Two dark round eyes decorate the chest of a toy robot. This is the one on its right; it does nothing but look glossy and stay in.

- Datum: the floor under the robot's middle, in millimetres, x to its left, y back, z up.
- The chest has a round window of 6.6 at x −9.9, z 61.4, through a curved wall 1.8 thick whose outer face is near y −20 there.
- A circuit board is screwed in later, with its front face at y −8.6. Between it and the window there are only the five solder tails of a connector, which stand 0.8 out of that face in a row at x −12.4, from z 58.6 to 63.6.
- The eye is put in from behind, without glue or tools, and a child must not be able to pick it out or push it in.
- 100,000 a year.

Without glue or screws, the neighbours must hold the eye. A flange 7.8 mm across lies behind the 6.6 mm window, so it can't come out forward. A thin post, 1.8 mm at its tip, reaches back to 0.1 mm from the circuit board, so it can't be pushed in either. It passes the nearest solder tail at a distance of 1.4 mm.

Dark polycarbonate gives the gloss and withstands knocks, and moulding makes lens, flange and post in one shot. The lens is 6.4 mm across, which leaves 0.1 mm all round, and it follows the chest's curve 0.1 mm proud.

A pupil 4.2 mm across is sunk 1.5 mm below the chest's skin. It gives the eye some depth and leaves 1.5 mm of material behind it, close to the flange's 1.2 mm.

CAD program (CadQuery, mm):

```python
"""Chest eye right."""

import math
import cadquery as cq

DRAFT = 1
WALL = 1.8  # of the chest
PLAY = 0.1
TRUNK = ((0, 0, 50), (25, 25, 22.5, 21, 24, 24), (2.6, 2.8), (2.7, 5.5), (2.7, 2.3), (2.7, 2.5), 0)
MAIN_BOARD_T = 1.6
CHEST_EYE, CHEST_EYE_D, CHEST_PUPIL_D, CHEST_EYE_RIM = (9.9, 61.4), 6.6, 4.2, 0.6
MAIN_BOARD_Y = -7
MAIN_BOARD_FACE = MAIN_BOARD_Y - MAIN_BOARD_T


def pebble(form, inset=0.0):
    """A sculpted body, lofted through evenly spaced sections; inset gives the same body so far under its skin."""
    centre, radii, plan, side_fall, front_fall, back_fall, lean = form
    left, right, front, back, down, up = (r - inset for r in radii)

    def level(t):
        return t * (up if t > 0 else down), *((1 - abs(t) ** n[t > 0]) ** (1 / n[t > 0]) for n in (side_fall, front_fall, back_fall))

    levels = [level(math.sin(math.pi / 2 * math.sin(math.pi * (k / 1000 - 0.5)))) for k in range(1, 1000)]
    fine = [v for v in levels if min(v[1:]) > 0.22]
    reach = (1, (left + right) * 0.35, front / 2, back / 2)
    run = [0]
    for a, b in zip(fine, fine[1:]):
        run.append(run[-1] + math.hypot(*(r * (q - p) for r, p, q in zip(reach, a, b))))
    sections = []
    for k in range(25):
        target = run[-1] * k / 24
        z, wide, fore, aft = fine[min(sum(r < target for r in run), len(fine) - 1)]
        points = []
        for j in range(3, 31):
            c, s = math.cos(j * math.tau / 28), math.sin(j * math.tau / 28)
            r = (abs(c) ** plan[s > 0] + abs(s) ** plan[s > 0]) ** (-1 / plan[s > 0])
            y = r * s * (back * aft if s > 0 else front * fore)
            points.append(cq.Vector(*centre) + cq.Vector(r * c * (right if c > 0 else left) * wide - lean * y, y, z))
        edge = cq.Edge.makeSpline(points, periodic=True, parameters=list(range(29)))
        sections.append(cq.Wire.assembleEdges([edge]))
    return cq.Solid.makeLoft(sections)


def rod(start, way, d, length, taper=0.0):
    """A round boss or pin of diameter d at its start, which widens by its draft."""
    end_radius = d / 2 + length * math.tan(math.radians(taper))
    return cq.Workplane(obj=cq.Solid.makeCone(d / 2, end_radius, length, cq.Vector(*start), cq.Vector(*way)))


def chest_eye_window(grow):
    return (
        cq.Workplane("XZ", origin=(0, -8, 0))
        .center(*CHEST_EYE)
        .circle(CHEST_EYE_D / 2 + grow)
        .extrude(20)
    )


def inlay(window, proud, gap, rim):
    """A lens or button that fills a window in the chest, with a flange that lies behind the wall."""
    lens = window(-gap).intersect(pebble(TRUNK, -proud))
    flange = window(rim).intersect(pebble(TRUNK, WALL + 0.03))
    return lens.union(flange).cut(pebble(TRUNK, WALL + 1.2))


def make_chest_eye_left():
    pupil = chest_eye_window((CHEST_PUPIL_D - CHEST_EYE_D) / 2).cut(pebble(TRUNK, 1.5))
    pin = rod((CHEST_EYE[0], MAIN_BOARD_FACE - PLAY, CHEST_EYE[1]), (0, -1, 0), 1.8, 14, DRAFT)
    return (
        inlay(chest_eye_window, 0.1, PLAY, CHEST_EYE_RIM)
        .cut(pupil)
        .union(pin.intersect(pebble(TRUNK, 2.2)))  # the main board shuts it in
    )


result = make_chest_eye_left().mirror("YZ")
```
